A toy robot's foot must stay level while its leg swings 8.7° each way. This link does that, working beside the leg as the second bar of a parallelogram.

Datum: the lower pin's centre, z up along the leg, y to the rear. The pins are 3 mm, 101 mm apart. A child pressing the heel puts 60 N of compression into the link; walking gives about 12 N.

It runs inside the leg in a slot 7.25 mm wide (y −3.6 to 3.65) and 1.1 mm deep. The slot's floor is carried by ribs 1.4 mm thick at z 28, 50 and 72. In front of the slot these ribs stand at full depth, with open space between them. The leg's other half closes the slot with ribs at the same heights. The link slides 3 mm each way along the leg.

The leg is closed before the pins go in, and the link must not drop out meanwhile. 100,000 a year, indoors, lightly greased.

Compression settles this piece. A steel strip 6.4 by 0.8 mm has I = 0.27 mm⁴, so over a free 101 mm it buckles at π² × 210,000 × 0.27 / 101² = 55 N, below the 60 N asked. The leg's ribs leave no free length over 32 mm, even at the ends of its slide, and there it holds over 500 N. So 0.8 mm is enough, and it slides in the 1.1 mm slot with 0.3 mm to spare.

It is pierced and blanked from galvanised strip in one die, with no bends. The holes are 3.1 mm. Beside a hole 3.3 × 0.8 = 2.6 mm² remains, stressed to 23 MPa.

A nib 13 mm long stands 1.8 mm out of the front edge, between the lower two ribs. It leaves 3.8 mm to each rib, more than the 3 mm of sliding, so it never touches in use. Before pinning it catches on a rib and keeps the link in the leg.

CAD program (CadQuery, mm):

```python
"""Parallel link. A flat bar, drawn lying down: x runs to the rear, y up the leg and z through its thickness, with the lower pin's centre at x 5, y 24. Its nib lies between two guides and keeps it in the leg until it is pinned."""

import cadquery as cq

HIP_Z = 125
ANKLE_Z = 24
LINK_Y = 5
LINK_GUIDES = (52, 74, 96)
ROD_D = 3
PIN_PLAY = 0.1
STRIP_T = 0.8
LINK_W = 6.4

ends, edge = [(LINK_Y, ANKLE_Z), (LINK_Y, HIP_Z)], LINK_Y - LINK_W / 2
low, high = LINK_GUIDES[0] + 4.5, LINK_GUIDES[1] - 4.5

nib = (
    cq.Workplane("XY")
    .box(1.8, high - low, STRIP_T, centered=False)
    .edges("|Z and <X")
    .fillet(0.6)
    .translate((edge - 1.8, low, 0))
)

link = (
    cq.Workplane("XY")
    .moveTo(LINK_Y, (ANKLE_Z + HIP_Z) / 2)
    .slot2D(HIP_Z - ANKLE_Z + LINK_W, LINK_W, 90)
    .pushPoints(ends)
    .circle((ROD_D + PIN_PLAY) / 2)
    .extrude(STRIP_T)
    .union(nib)
)

result = link
```
